If a limit switch fails, the carriage of a slow vertical lift must run against something solid at either end of its rail.
- The rail is 20 mm wide and 17.5 mm high. Near each end it has a spare screw hole: 6 mm, with a counterbore of 9.5 mm, 8.5 mm deep, from the top. Behind it is an M5 thread.
- The carriage's end face is 41 mm wide and reaches 11.5 mm above the rail's top. It arrives at 0.5 mm/s and pushes along the rail with up to 2,100 N, until a clutch slips.
- The stop must survive this without bending, and may not take more than 10 mm of travel from its hole's centre.
- Dry room air, with some grease from the rail.
- One at each end, 24 a year.

An M5 screw with a plain collar would not do. The carriage pushes about 5 mm above the rail, and 2,100 N × 5 mm on a full 5 mm round (12.3 mm³) is already 850 MPa.

So the stop bears in the rail's counterbore. A spigot of 9.4 mm, 8 mm long, goes in with 0.05 mm all round and stays 0.5 mm off the bottom, so that the head seats on the rail. Round its 5.5 mm screw hole the spigot has a section modulus of 72 mm³, and the same push gives 146 MPa. Stainless 303 yields at about 190 MPa.

The head is 16 mm across and 10 mm high. It meets the carriage's end face over its full height, stays within the rail's width and costs 8 mm of travel.

I turn it from bright bar, drill it and part it off. 303 cuts well and needs no coating. A 0.5 mm chamfer leads the spigot in.

The part in CadQuery (millimetres):

```python
"""End stop."""

import cadquery as cq

M5 = 5
CLEAR = {M5: 5.5}  # holes for screws
STOP_D, STOP_H, STOP_SPIGOT, STOP_SPIGOT_L, STOP_CHAMFER = 16, 10, 9.4, 8, 0.5  # the spigot bears in the rail's counterbore

stop = (
    cq.Workplane("XY")
    .circle(STOP_D / 2)
    .extrude(STOP_H)
    .faces("<Z")
    .workplane()
    .circle(STOP_SPIGOT / 2)
    .extrude(STOP_SPIGOT_L)
    .faces("<Z")
    .edges()
    .chamfer(STOP_CHAMFER)
    .faces("<Z")
    .workplane()
    .hole(CLEAR[M5])
)

result = stop
```
